A lead screw leaves the dry motor hood of a crawler's camera lift and runs on through silty water. This piece closes the hood round it.

- Datum: the hood's front face, on the screw's axis.
- The hood has a 26 mm bore. In it, 5 mm behind the datum, lies the outer ring of the screw's thrust bearing, which this piece must hold. M4 threads stand 18.5 mm to each side.
- The screw has a 12 mm track for a 12 × 22 × 7 lip seal.
- The lift's crosshead comes to rest 14 mm in front of the datum; this piece stops it. A wiper on its nut pushes silt ahead of it.
- Room: 52 mm wide, 15 mm below the axis and 17 mm above.
- Load: 2,750 N forward from the bearing.
- 300 a year.

Three jobs meet here: seal, bearing clamp and end stop. One turned piece of 6061 does them all and keeps them concentric.

A 25.96 mm spigot enters the hood by 5 mm and bears on the bearing's outer ring. An O-ring groove on it, 23.7 mm across, squeezes a 1.5 mm cord by 0.35 mm. The bearing's thrust leaves through two M4 screws: 1,375 N / 8.8 mm² = 157 MPa each. Their heads are sunk 8.5 mm deep, clear of the crosshead.

The body is 14 mm thick, so its face is the stop. It is turned to 49 mm and cut to 29 mm high to fit the room.

Silt swept along by the wiper would be packed against the lip. A slot 26 mm wide and 3 mm deep runs down the whole face, so that it drops out first. The seal sits behind the slot's floor, in a 22 mm bore.

The part in FreeCAD (millimetres):

```python
"""Seal carrier, drawn lying on its back: the origin is the datum, z runs forward and y upward."""

import FreeCAD as App
import Part
from FreeCAD import Vector

UP = Vector(0, 0, 1)
SIDES = (1, -1)
CLEARANCE = {2: 2.4, 2.5: 2.9, 3: 3.4, 4: 4.5, 5: 5.5, 6: 6.6, 8: 9}
CAP_HEAD = {2: 3.8, 2.5: 4.5, 3: 5.5, 4: 7, 5: 8.5, 6: 10, 8: 13}
LEAD_IN = 0.5
RAISED_Y = -15
CROSSHEAD_FLAT = 8
HOOD_Y = 7
LIFT_BEARING = (10, 26, 12)  # 3000: two rows in angular contact take the thrust both ways
LIFT_SEAL = (12, 22, 7)  # it passes clear over the thread
CARRIER_T = HOOD_Y - RAISED_Y - CROSSHEAD_FLAT  # its face stops the crosshead
CARRIER_SPIGOT, CARRIER_SCREW_X, CARRIER_SEAT = 5, 18.5, 8.5
SILT_SLOT = (26, 3)  # what the wiper sweeps along drops through it, short of the seal


def turned(*profile):
    """Revolves a section of (radius, z) about z."""
    points = [Vector(x, 0, z) for x, z in profile]
    face = Part.Face(Part.makePolygon(points + points[:1]))
    return face.revolve(Vector(0, 0, 0), UP, 360)


def holes(shape, points, way, diameter, depth, lead_in=0):
    """Holes into the face that looks along way."""
    for p in points:
        shape = shape.cut(Part.makeCylinder(diameter / 2, depth, Vector(*p), -way))
        if lead_in:
            shape = shape.cut(Part.makeCone(diameter / 2 + lead_in, diameter / 2, lead_in, Vector(*p), -way))
    return shape


def counterbored(shape, points, way, size, depth, seat, diameter=None):
    shape = holes(shape, points, way, CLEARANCE[size], depth)
    return holes(shape, points, way, diameter or CAP_HEAD[size] + 0.5, seat)


r, groove = LIFT_BEARING[1] / 2 - 0.02, LIFT_BEARING[1] / 2 - 1.15
carrier = turned((0, CARRIER_T), (24.5, CARRIER_T), (24.5, 0), (r, 0), (r, -1.2), (groove, -1.2), (groove, -3.2), (r, -3.2), (r, LEAD_IN - CARRIER_SPIGOT),
                 (r - LEAD_IN, -CARRIER_SPIGOT), (0, -CARRIER_SPIGOT))
carrier = carrier.common(Part.makeBox(60, 29, 2 * CARRIER_T, Vector(-30, -14.5, -CARRIER_SPIGOT)))
carrier = carrier.cut(Part.makeBox(SILT_SLOT[0], 60, SILT_SLOT[1], Vector(-SILT_SLOT[0] / 2, -30, CARRIER_T - SILT_SLOT[1])))
carrier = holes(carrier, [(0, 0, CARRIER_T - SILT_SLOT[1])], UP, LIFT_SEAL[1], LIFT_SEAL[2] + 0.3, LEAD_IN)
carrier = holes(carrier, [(0, 0, CARRIER_T)], UP, 19, 2 * CARRIER_T)
carrier = counterbored(carrier, [(s * CARRIER_SCREW_X, 0, CARRIER_T) for s in SIDES], UP, 4, CARRIER_T, CARRIER_SEAT)

result = carrier.removeSplitter()
Part.show(result)
```
